Until a stopcock is connected to the patient, its outlet needs a cover that stays on in the pack and pulls straight off with 30 N at most. The outlet is a stiff plastic cone with a Ø3.97 mm tip and 6% taper, inside a threaded collar; from the collar's mouth, the tip stands 2.4 mm out, and the annular space round the cone is 7 mm deep with thread crests of Ø7.0. The collar is Ø11.3 outside, and fingers need a hold beyond it. It holds no line pressure, but is sterilised in place at 25 kGy; 20 million a year are needed.

A thread would only slow removal here, so the cap holds by friction on the cone. The socket is Ø4.12 behind its lead-in, 0.1 mm less than the cone at that place. It tapers about 2% against the cone's 6%, so only some 2.5 mm of length grips, and the hold is gone after a short pull. I estimate 22 N to start it, still to be tested.

To reach the thicker part of the cone, a Ø6.2 spigot enters the collar 0.4 mm clear of the thread crests. A Ø10.9 flange covers the mouth, and a ribbed grip, Ø7.2 narrowing to 6.6, gives the fingers their hold.

Medical polypropylene takes the 2.4% stretch, but it must be a radiation-stabilised grade: an ordinary one turns brittle after 25 kGy, and could split on the cone. The cap is injection moulded, parted at the flange's face on a tapered core, with no undercut. A groove 1.1 mm deep cores the flange, so that it doesn't sink.

CAD program (CadQuery, mm):

```python
"""Male cap. Z is the axis, away from the collar; z = 0 is the flange's face, 0.1 mm outside the collar's mouth."""

import math

import cadquery as cq

LUER_TAPER = 0.06
MALE_TIP_D = 3.97
TIP_PROUD = 2.4
CAP_PRESS = 0.1
PLAY = 0.1  # a small gap
DRAFT = 0.01  # a side, for each mm of depth
EDGE, LEAD_IN = 0.3, 0.5
FLUTE_DEPTH = 0.25
CAP_ROUND = 1.1
FLANGE_D, FLANGE_L, FLANGE_RIBS = 10.9, 2.2, 32
MALE_CAP_L, GRIP_D, GRIP_END_D, GRIP_RIBS = 12.6, 7.2, 6.6, 24
CAP_WALL, SPIGOT_D, SPIGOT_L = 1.1, 6.2, 2.3


def cone_r(from_tip):
    return (MALE_TIP_D + LUER_TAPER * from_tip) / 2


def turned(*corners):
    """A half section revolved about Z: corners (r, z); a third number rounds that corner."""
    points = [corner[:2] for corner in corners]
    section = cq.Sketch().polygon(points + points[:1])
    for u, v, radius in (corner for corner in corners if len(corner) == 3):
        section = section.vertices(cq.selectors.NearestToPointSelector((u, v, 0))).fillet(radius).reset()
    return cq.Workplane("XZ").placeSketch(section).revolve(360, (0, 0, 0), (0, 1, 0))


def fluted(ribs, *ends):
    """A ribbed grip between two ends (z, diameter over the ribs)."""
    sections = []
    for z, d in ends:
        def point(rib, r):
            angle = 2 * math.pi * rib / ribs
            return r * math.cos(angle), r * math.sin(angle)

        crest, root = d / 2, d / 2 - FLUTE_DEPTH
        outline = cq.Workplane("XY", origin=(0, 0, z)).moveTo(*point(-0.5, root))
        for rib in range(ribs):
            outline = outline.threePointArc(point(rib, crest), point(rib + 0.5, root))
        sections.append(outline.close().val())
    return cq.Workplane(obj=cq.Solid.makeLoft(sections, True))


flange, spigot, ceiling = FLANGE_D / 2, SPIGOT_D / 2, MALE_CAP_L - CAP_WALL
throat = cone_r(TIP_PROUD - PLAY + SPIGOT_L - LEAD_IN) - CAP_PRESS / 2

# Ribbed flange and grip, with rounded ends
cap = (
    fluted(FLANGE_RIBS, (0, FLANGE_D), (FLANGE_L, FLANGE_D - PLAY))
    .union(fluted(GRIP_RIBS, (FLANGE_L, GRIP_D), (MALE_CAP_L, GRIP_END_D)))
    .intersect(turned((0, 0), (flange + PLAY, 0), (flange + PLAY, FLANGE_L, 0.6), (GRIP_D / 2 + PLAY, FLANGE_L),
                      (GRIP_END_D / 2 + PLAY, MALE_CAP_L, CAP_ROUND), (0, MALE_CAP_L)))
)
# Spigot inside the collar's mouth, and the groove that cores the flange
cap = cap.union(turned((0, 0), (spigot, 0), (spigot - DRAFT * SPIGOT_L, -SPIGOT_L, EDGE), (0, -SPIGOT_L)))
cap = cap.cut(turned((spigot, 0), (spigot + CAP_WALL + PLAY, 0), (spigot + CAP_WALL, FLANGE_L / 2, EDGE),
                     (spigot + PLAY, FLANGE_L / 2, EDGE)))
# The socket tapers less than the male cone, and grips it behind its lead-in
cap = cap.cut(turned((0, -SPIGOT_L), (throat + EDGE, -SPIGOT_L), (throat, LEAD_IN - SPIGOT_L),
                     (throat - DRAFT * (SPIGOT_L + ceiling), ceiling, 0.5), (0, ceiling)))

result = cap
```
